An operator types on a teaching pendant while it hangs on the robot's left column. The column is too narrow to back it, so design what goes between them; 600 a year.

Datum: middle of the pendant's lower edge, with x to the right.

- Column: a flat front face from x −33 to −3. M3 threads at x −18, 30 and 145 mm up.
- Pendant: flat back, 68 mm wide at its narrowest and 191 mm high, 0.36 kg. It hangs by keyholes on two M4 screws with spacers, at x 0, 45 and 160 mm up. It slides 11 mm upward over the surface to come off.
- Keys: centres up to 22 mm each side, from 24 to 110 mm up. A finger presses with 10 N.

Nothing should show beside the pendant, because the robot's head passes close on the right.

A key on the right is pressed 25 mm beyond the column's edge, so the pendant would rock if it hung on the column alone. A flat plate behind it cures that: 60 mm wide, hidden behind the 68 mm grip, and from 15 to 175 mm up, so it reaches behind every row of keys.

It is 3 mm DC01 steel, laser cut without bends, with 8 mm corners, then tumbled and zinc plated. Ten newtons at the outer key tip it with 250 N mm about the column's edge. The two screws, 15 mm from that edge, hold this with 17 N between them.

They are countersunk, so the pendant slides up over them freely. The M4 holes for the hanging screws are tapped through the plate, about four turns of thread, which is plenty for 0.36 kg and needs no nuts behind.

The model, in FreeCAD:

```python
"""Pendant hook. It backs the pendant behind all its keys. Two mushroom studs on it catch in the pendant's keyholes, and let go only after a lift."""

import FreeCAD as App
import Part
from FreeCAD import Vector

BASE_W = 440
FRAME_T = 30
PENDANT_X = -217
HOOK_W, HOOK_T, HOOK_SPAN, HOOK_SCREWS, HOOK_STUDS = 60, 3, (15, 175), (30, 145), (45, 160)  # from the pendant's lower edge
CLEARANCE = {2.5: 2.9, 3: 3.4, 4: 4.5, 5: 5.5}
DOWN = Vector(0, 0, -1)

hook = Part.makeBox(HOOK_W, HOOK_SPAN[1] - HOOK_SPAN[0], HOOK_T, Vector(-HOOK_W / 2, HOOK_SPAN[0], 0))
corners = [e for e in hook.Edges if abs(e.BoundBox.ZLength - HOOK_T) < 0.01]
hook = hook.makeFillet(8, corners)

holes = []

# column screws
size = 3
d = CLEARANCE[size]
sink_d = 2.24 * size
for y in HOOK_SCREWS:
    p = Vector(-(BASE_W + FRAME_T) / 2 - PENDANT_X, y, HOOK_T)
    holes.append(Part.makeCylinder(d / 2, HOOK_T, p, DOWN))
    holes.append(Part.makeCone(sink_d / 2, d / 2, (sink_d - d) / 2, p, DOWN))

# studs
thread = 4
for y in HOOK_STUDS:
    holes.append(Part.makeCylinder(thread / 2, HOOK_T, Vector(0, y, HOOK_T), DOWN))

for hole in holes:
    hook = hook.cut(hole)

result = hook.removeSplitter()
Part.show(result)
```
